A robot's cables leave the top of an upright steel pipe on the turret, bend over in a conduit and come down beside it. The conduit has to be held there while the turret swings.

What it joins:
- The pipe, 57 mm outside, 5 mm wall, its top 321 mm above the underside of its flange. It is steel and is coated together with this piece.
- Two cushioned clamps for a 43 mm conduit, each on one M6 screw. The screws stand 142 mm from the pipe's wall, 160 and 305 mm above that underside; the conduit's centre lies 30 mm further out.

Allow 200 N on either clamp in any direction. The pipe's top 20 mm must stay free for a threaded gland. Hands reach past it during cabling. Dusty, sometimes damp. One per robot, 400 a year.

One flat plate can hold both clamps in line, so I cut it by laser from 8 mm S235 and weld its edge to the pipe. Mild steel welds to the pipe without trouble, and 8 mm gives an M6 thread enough length without a nut behind it.

A neck 50 mm high joins the pipe between 235 and 285 mm, below the gland's thread. It widens into an upright strip, 48 mm across and 175 mm high, that carries the two threads. The worst load is 200 N across the plate at the conduit: 200 x 172 = 34,400 N mm on a modulus of 50 x 8² / 6 = 533 mm³, or 65 MPa at the weld, plus about 21 MPa of shear from the lower clamp's twist.

The lower part of the strip hangs free of the pipe; a full plate down to that height would add weight and weld for no need. Outer corners are rounded to 8 mm and the piece is tumbled, because hands and conduit touch it.

The model, in FreeCAD:

```python
"""Cable bracket."""

import FreeCAD as App
import Part
from FreeCAD import Vector

thickness = 8
outline = [(0, 235), (92, 235), (124, 200), (124, 145), (172, 145), (172, 320), (124, 320), (92, 285), (0, 285)]
clips = [(142, 305), (142, 160)]  # welded to the pipe, with X outward from its wall

profile = Part.makePolygon([Vector(x, y, 0) for x, y in outline + outline[:1]])
bracket = Part.Face(profile).extrude(Vector(0, 0, thickness))

# every upright corner except the two at x = 0
corners = [e for e in bracket.Edges if e.BoundBox.ZLength > thickness / 2 and e.CenterOfMass.x > 1]
bracket = bracket.makeFillet(8, corners)

for x, y in clips:
    bracket = bracket.cut(Part.makeCylinder(6 / 2, thickness + 2, Vector(x, y, -1)))

result = bracket
Part.show(result)
```
